Wheel centre for a 420 g classroom robot car with two driven wheels.

- Shaft: 5.4 mm diameter with two flats 3.7 mm apart, standing 9 mm out of the gearbox's collar and ending at the tyre's middle plane. Both sizes are at the collar; every side tapers by 0.6° toward the end, to 5.2 and 3.5 mm. Plastic, with the usual moulding scatter.
- It must push on by hand and pull off again for repairs, without tools.
- Tyre: rubber, 8 mm wide, 70 mm outside, bore 55.4 mm, with a shallow groove round the middle of its bore. It must not creep off sideways.
- Loads: 31 N on the tyre when a pupil leans on the car, and 0.11 N m from a stalled motor at full voltage.
- Indoors, on hard floors.
- 6,000 a year; one mould is affordable.

At 6,000 a year a mould pays, and ABS is tough enough for a push fit. The part is one shell: a rim 1.6 mm thick, a web of 2.2 mm and a hub 8.6 mm across.

The mould parts at the middle of the rim. There a bead 0.25 mm high keeps the tyre in place, and the seat tapers away to both sides as draft. The rim's 56.6 mm stretches the tyre by 1.2 mm.

The hub reaches 8 mm inboard and stops 1 mm short of the collar. Its bore follows the flats, with a lead-in and six small ribs that the shaft crushes. They take up the scatter, so no screw is needed. The stall torque presses about 42 N on each flat, or under 3 MPa on average.

The middle is domed, with a small hole through it. Eight 6 mm holes pierce the web.

CAD program (CadQuery, mm):

```python
"""Wheel."""

import cadquery as cq

RIM_R, RIM_W = 28.3, 8.4
RIM_WALL = 1.6
RIM_BEAD, RIM_BEAD_W = 0.25, 0.4  # keeps the tyre on
WEB_FACE = 1.5  # from the tyre's middle plane
WEB_T, WHEEL_BLEND = 2.2, 0.8
WEB_R = 24.3
DISH_TOP = 3
DOME_R, DOME_TOP_R = 9, 6.5
EYE_D, EYE_SINK_D, EYE_SINK = 2.2, 5.4, 1.2
HUB_D, HUB_L = 8.6, 8
CRUSH, CRUSH_W = 0.1, 0.6  # ribs in the hub that the shaft flattens
WHEEL_HOLE_D = 6
WHEEL_HOLES = [(17, 6), (7, 14)]  # each in all four quadrants
SEAT_DRAFT = 0.6
SHAFT_D, SHAFT_FLATS, SHAFT_OUT = 5.4, 3.7, 9
PRESS = 0.02  # on the diameter
LEAD_IN = 0.3


def two_flats(d, flats):
    return cq.Sketch().circle(d / 2).rect(flats, d, mode="i")


def rim_seat(r, width):
    """The tyre's seat from the outer face to the inner, with its bead."""
    outer = [(r - 0.12, width / 2), (r, RIM_BEAD_W), (r + RIM_BEAD, RIM_BEAD_W / 2)]
    return outer + [(x, -z) for x, z in outer[::-1]]


half, inside, lean = RIM_W / 2, RIM_R - RIM_WALL, 0.15
back, under_dome = WEB_FACE - WEB_T, DISH_TOP - WEB_T

eye = [(0, DISH_TOP - EYE_SINK), (EYE_SINK_D / 2 - lean, DISH_TOP - EYE_SINK), (EYE_SINK_D / 2, DISH_TOP)]
face = [(DOME_TOP_R, DISH_TOP), (DOME_R, WEB_FACE), (WEB_R, WEB_FACE), (inside, DISH_TOP)]
rim = [(inside + lean / 2, half), *rim_seat(RIM_R, RIM_W), (inside + lean, -half)]
rear = [(inside, back), (DOME_R - 0.5, back), (DOME_TOP_R - 0.5, under_dome), (HUB_D / 2, under_dome)]
hub = [(HUB_D / 2 - 1.5 * lean, -HUB_L), (0, -HUB_L)]
section = cq.Wire.makePolygon([cq.Vector(x, 0, z) for x, z in eye + face + rim + rear + hub], close=True)
corners = [
    cq.selectors.NearestToPointSelector((x, 0, z)).filter(section.Vertices())[0] for x, z in face + rear
]
section = section.fillet2D(WHEEL_BLEND, corners)
wheel = cq.Workplane("XZ").newObject([section]).toPending().revolve(360, (0, 0, 0), (0, 1, 0))

rib_y = (SHAFT_D + CRUSH_W - 2 * CRUSH) / 2
seat = (
    two_flats(SHAFT_D - PRESS, SHAFT_FLATS - PRESS)
    .reset()
    .rarray(SHAFT_FLATS + CRUSH_W - 2 * CRUSH, SHAFT_D / 2.5, 2, 2)
    .circle(CRUSH_W / 2, mode="s")
    .reset()
    .push([(0, -rib_y), (0, rib_y)])
    .circle(CRUSH_W / 2, mode="s")
    .reset()
)
wheel = wheel.cut(
    cq.Workplane("XY", origin=(0, 0, -SHAFT_OUT)).placeSketch(seat).extrude(SHAFT_OUT, taper=SEAT_DRAFT)
)
wheel = wheel.cut(  # lead-in
    cq.Workplane("XY", origin=(0, 0, -HUB_L))
    .placeSketch(two_flats(SHAFT_D + 2 * LEAD_IN, SHAFT_FLATS + 2 * LEAD_IN))
    .extrude(1, taper=30)
)

wheel = wheel.copyWorkplane(cq.Workplane("XY", origin=(0, 0, half))).pushPoints([(0, 0)]).hole(EYE_D)
for along, across in WHEEL_HOLES:
    wheel = wheel.rarray(2 * along, 2 * across, 2, 2).hole(WHEEL_HOLE_D)

result = wheel
```
